- Main upper plate of an underwater vehicle: it holds down the float above it and carries four upright thrusters.
- Datum: centreline, x to port, y aft. The float covers x ±528, y −835 to 775. The vehicle's side plates stand at x = ±530; rails and beams welded on below join the deck to them.
- Two M10 rods at (0, ±366) hold the float, pulling 1.74 kN each.
- Thrusters: axes at (±348, −478) and (±348, 520), 270 N each. Each housing has a groove of Ø98, 12.4 wide. Their wells are Ø212 and must stay as open as possible; the thrusters come in from outboard.
- A lifting plate below takes M8 screws at (±62, 45 ± 92). Its eye, 80 wide, and a fin behind it rise through y −51 to 95, with tether plugs beside them at (±31, 45).
- Cables pass up and down.
- Seawater; 6 a year.

The thrusters' grooves decide the thickness: a 12 mm plate drops into 12.4 mm, so its own edge can be half of each clamp. I cut it by laser from 6061, 1060 × 1610 mm.

Each well is open to the side of the plate. Inboard, only a bridge 24 mm wide and a 10 mm ring round the Ø98 seat cross the jet. Half the thrust on a 47 mm arm bends the bridge with about 11 MPa. M6 threads for the clamp's other half go 20 mm into the plate's edge.

The float's rods screw straight into the plate: 1.74 kN on 12 mm of M10 thread shears it with about 6 MPa, so no nuts are needed below. The lifting plate's M8 threads are tapped in it too.

An opening of 94 × 160 mm clears eye and fin by 7 mm and widens for the tether plugs. Twelve windows save weight and let cables through.

The model, in CadQuery:

```python
"""Deck."""

import cadquery as cq

FLOAT_BOW = -835
FLOAT_STERN = 775
WELL_X, WELL_YS, WELL_R = 348, (-478, 520), 106
LIFT_Y = 45
TIE_ROD_YS = (-366, 366)
PLATE = 12
FRAME_X = 530
DECK_WINDOWS = [(60, 480, -800, -725), (50, 200, -655, -510), (60, 480, -335, -135), (110, 480, -65, 155), (60, 480, 225, 310), (50, 165, 410, 697)]
HEAD_SCREWS = (124, 184)
EYE_Y = -45
EYE_W = 80
TETHER_EYE = (65, 995)
TETHER_EYE_W = 60
TETHER_WAY_X = 31
TETHER_WAY_D = 32
POD_SEAT_D = 98
WELL_BRIDGE, WELL_RING = 24, 10  # what the deck keeps in a well to carry its thruster


def window(x0, x1, y0, y1, r, height=2 * PLATE):
    return (
        cq.Workplane("XY")
        .box(abs(x1 - x0), y1 - y0, height)
        .edges("|Z")
        .fillet(r)
        .translate(((x0 + x1) / 2, (y0 + y1) / 2, 0))
    )


def upright_pod(tool, side, y):
    """Places a tool at a vertical thruster in the deck: z up, y toward the open side of the well."""
    return tool.rotate((0, 0, 0), (0, 0, 1), -90 * side).translate((side * WELL_X, y, 0))


# open all round the thruster, but for a slim bridge
well_back = (
    cq.Workplane("XY")
    .circle(WELL_R)
    .circle(POD_SEAT_D / 2 + WELL_RING)
    .extrude(PLATE, both=True)
    .cut(
        cq.Workplane("XY")
        .box(3 * WELL_R, 2 * WELL_R, 4 * PLATE, centered=(True, False, True))
        .translate((0, -WELL_BRIDGE, 0))
    )
    .edges("|Z")
    .fillet(6)
)
well_front = (
    cq.Workplane("XY")
    .box(2 * WELL_R, FRAME_X, 2 * PLATE, centered=(True, False, True))
    .union(cq.Workplane("XY").circle(POD_SEAT_D / 2).extrude(PLATE, both=True))
)
saddle_screws = (
    cq.Workplane("XZ")
    .pushPoints([(side * (POD_SEAT_D / 2 + 14), 0) for side in (-1, 1)])
    .circle(6 / 2)
    .extrude(20)
)

deck = window(-FRAME_X, FRAME_X, FLOAT_BOW, FLOAT_STERN, 8, PLATE)
for x0, x1, y0, y1 in DECK_WINDOWS:
    for side in (-1, 1):
        deck = deck.cut(window(side * x0, side * x1, y0, y1, 25))
deck = deck.cut(window(-EYE_W / 2 - 7, EYE_W / 2 + 7, EYE_Y - PLATE / 2 - 7, TETHER_EYE[0] + TETHER_EYE_W / 2 + 7, 6))
deck = deck.cut(
    cq.Workplane("XY")
    .center(0, LIFT_Y)
    .slot2D(2 * TETHER_WAY_X + TETHER_WAY_D + 16, TETHER_WAY_D + 16)
    .extrude(PLATE, both=True)
)
for side in (-1, 1):
    for y in WELL_YS:
        for tool in (well_back, well_front, saddle_screws):
            deck = deck.cut(upright_pod(tool, side, y))

tie_rod_holes = (
    cq.Workplane("XY")
    .pushPoints([(0, y) for y in TIE_ROD_YS])
    .circle(10 / 2)
    .extrude(PLATE, both=True)
)
head_screw_holes = (
    cq.Workplane("XY")
    .center(0, LIFT_Y)
    .rarray(*HEAD_SCREWS, 2, 2)
    .circle(8 / 2)
    .extrude(PLATE, both=True)
)
deck = deck.cut(tie_rod_holes).cut(head_screw_holes)

result = deck
```
